Two moulded housings of a compressed-air unit stand end face to end face, and one part has to carry the air across and hold them together. Measured inward from each end face on the common port axis, each housing has a hexagonal pocket 24.2 mm across flats and 6.5 mm deep, then a 19 mm bore down to 12.5 mm, sealed by a 16 x 1.5 mm O-ring. Two 2.2 mm steel screws cross each pocket 3.25 mm deep, 10.4 mm above and below the axis. The air arrives as a jet from a 5.5 x 6 mm window on the axis, and as much of its speed as possible should turn back into pressure. The joint can see 15 bar, with oil and condensate; we need 50,000 a year.

At 15 bar the 19 mm bore pulls the housings apart with 1.5 × 284 = 425 N, or 213 N per screw. A groove 18.5 mm in diameter and 2.5 mm wide takes the screws at each end. Its inner flank lies 4.35 mm deep, exactly where the screws' inner sides are, so they hold the part home.

Free-cutting brass hexagon bar, 24 mm across flats, already has the shape of the pockets. Turning adds the 18.85 mm spigots. Each has an O-ring groove with a 16.7 mm root, which squeezes the cord from 1.5 to 1.15 mm, and a lead-in at its tip.

The bore is 7.5 mm, or 44 mm² for a jet of about 31 mm². A sudden widening loses (1 − 31/44)², about a tenth of the jet's head; a 12 mm bore would lose half. The price is about 15 g more brass than with the 12 mm bore, in a part of about 60 g.

The model, in CadQuery:

```python
"""Nipple. The air jet regains pressure in its bore. Z is the port axis, and z = 0 is where the housings' end faces meet."""

import math

import cadquery as cq

LEAD_IN = 0.8
GLAND = 1.15
MODULE = 42
HALF = MODULE / 2
CROSS_X = 17.75
HEX_AF, BUSHING_L = 24, 12.5
HEX_L, LOCK_GROOVE_D, LOCK_GROOVE_W, CROSS_SCREW_D = 6.5, 18.5, 2.5, 2.2
LOCK_GROOVE_AT = HALF - CROSS_X - (LOCK_GROOVE_W - CROSS_SCREW_D) / 2  # the screws bear on its inner flank and hold the spigot home
SPIGOT_D, SPIGOT_BORE, SEAL_AT, SEAL_GROOVE_W, NIPPLE_BORE = 18.85, 19, 8.8, 2, 7.5


def grooved(d, root_d, middle, width):
    """The four corners of a groove, rising."""
    low, high = middle - width / 2, middle + width / 2
    return [(d / 2, low), (root_d / 2, low), (root_d / 2, high), (d / 2, high)]


def spigot_profile():
    """Outside of half the nipple, from the housing's end face inward."""
    r, corner = SPIGOT_D / 2, HEX_AF * 0.6
    return [(corner, 0), *grooved(2 * corner, LOCK_GROOVE_D, LOCK_GROOVE_AT, LOCK_GROOVE_W), (corner, HEX_L), (r, HEX_L),
            *grooved(SPIGOT_D, SPIGOT_BORE - 2 * GLAND, SEAL_AT, SEAL_GROOVE_W), (r, BUSHING_L - LEAD_IN), (r - LEAD_IN / 2, BUSHING_L)]


hexagon = cq.Workplane("XY").polygon(6, HEX_AF / math.cos(math.pi / 6)).extrude(BUSHING_L)

nipple = (
    cq.Workplane("XZ")
    .polyline([(NIPPLE_BORE / 2, 0), *spigot_profile(), (NIPPLE_BORE / 2, BUSHING_L)])
    .close()
    .revolve(360, (0, 0, 0), (0, 1, 0))
    .intersect(hexagon)
    .mirror("XY", union=True)
)

result = nipple
```
